Between a boat's moulded plastic bottom and the metal plate that backs its keel there is a gap of 4 mm, which varies from 3.2 to 4.8 with the wall; something must fill it and press the wall onto the keel's flange outside, 204 x 76 mm, without carrying the bolts' load. From the middle of the keel, four spacers of 21 mm diameter cross the gap at ±80 lengthwise and ±25 across, and a cable grommet with a 43 mm lip, 3 deep, hangs into it 35 forward. The place is flooded with sea water for six months at a time, and 100 boats are built a year.

The pad has to push at every gap from 3.2 to 4.8 mm, so it must be soft and start thicker than the widest. I take closed-cell sponge 6 mm thick: it is squeezed by 20 % on a thin wall, 33 % on a nominal one and 47 % on a thick one. Open cells would hold sea water against the metal.

At 190 x 90 mm it spans the flange's width and nearly its length. The four holes are 21.5 mm, so the spacers pass freely and carry the clamping force themselves. At the ends 4 mm of sponge remains outside them. The 46 mm cable hole clears the grommet's lip. The outline is flat, with corners of 5 mm, and is cut from sheet on a knife plotter, without a die. It is not for the laser: such sponge is often neoprene, which gives off hydrogen chloride when it burns.

The model, in CadQuery:

```python
"""Keel pad. Closed-cell sponge: it presses a thin or a thick wall on the keel flange, while the bolts bear on their spacers."""

import cadquery as cq

KEEL_SPACER_D = 21
KEEL_PAD = (190, 90, 6)
KEEL_PAD_PORT = 46
KEEL_BOLTS = [(x, y) for x in (-80, 80) for y in (-25, 25)]
RISER_X = 35

pad = (
    cq.Workplane("XY")
    .box(*KEEL_PAD, centered=(True, True, False))
    .edges("|Z")
    .fillet(5)
)
port = cq.Workplane("XY").center(RISER_X, 0).circle(KEEL_PAD_PORT / 2).extrude(KEEL_PAD[2])
spacers = (
    cq.Workplane("XY")
    .pushPoints(KEEL_BOLTS)
    .circle(KEEL_SPACER_D / 2 + 0.25)
    .extrude(KEEL_PAD[2])
)

result = pad.cut(port).cut(spacers)
```
